A pump motor of 1.1 kg hangs in the round port of a sealed housing, and this part holds it there by its face. The motor has a 17 mm pilot and two M4 threads 42 mm apart, and turns with up to 0.33 N m. Port and cap clamp the part between them from both sides. An O-ring of 2.5 mm cord and 69 mm bore lies round its edge, between the same two faces, and needs 15 to 25% squeeze; the port itself is 68 mm wide, with ribs inside that end level with its rim. The cap has blind pockets for the two screw heads. The part stays dry; 20,000 a year.

The same two faces clamp this part and squeeze the O-ring, so its thickness sets the seal. With 2 mm, the 2.5 mm cord is pressed by 20%, in the middle of the allowed range. Metal holds that gap under lasting screw load, where a plastic would creep. I choose 5052 aluminium sheet.

The disc is 68.6 mm across: wide enough to lie on the port's ribs and rim, and just inside the ring's 69 mm bore. A 17.1 mm hole centres the motor, and two 4.3 mm holes take its M4 screws. The motor's peak torque puts 0.33 / 0.042 = 8 N on each screw, and their heads in the cap's pockets keep the plate from turning. All holes and the outline are cut in one stroke of a compound die, so they stay true to each other.

The part in build123d (millimetres):

```python
"""Pump plate."""

from functools import cache
from build123d import *

PILOT_D = 17
PUMP_PCD = 42
PORT_R = 34
PUMP_PLATE_R, PUMP_PLATE_T, PUMP_HOLE = PORT_R + 0.3, 2, 4.3  # clamped between port and cap, it also sets the O-ring's squeeze


@cache
def make_pump_plate():
    with BuildPart() as plate:
        with BuildSketch():
            Circle(PUMP_PLATE_R)
            Circle(PILOT_D / 2 + 0.05, mode=Mode.SUBTRACT)
            with GridLocations(0, PUMP_PCD, 1, 2):
                Circle(PUMP_HOLE / 2, mode=Mode.SUBTRACT)
        extrude(amount=PUMP_PLATE_T)
    return plate.part


result = make_pump_plate()
```
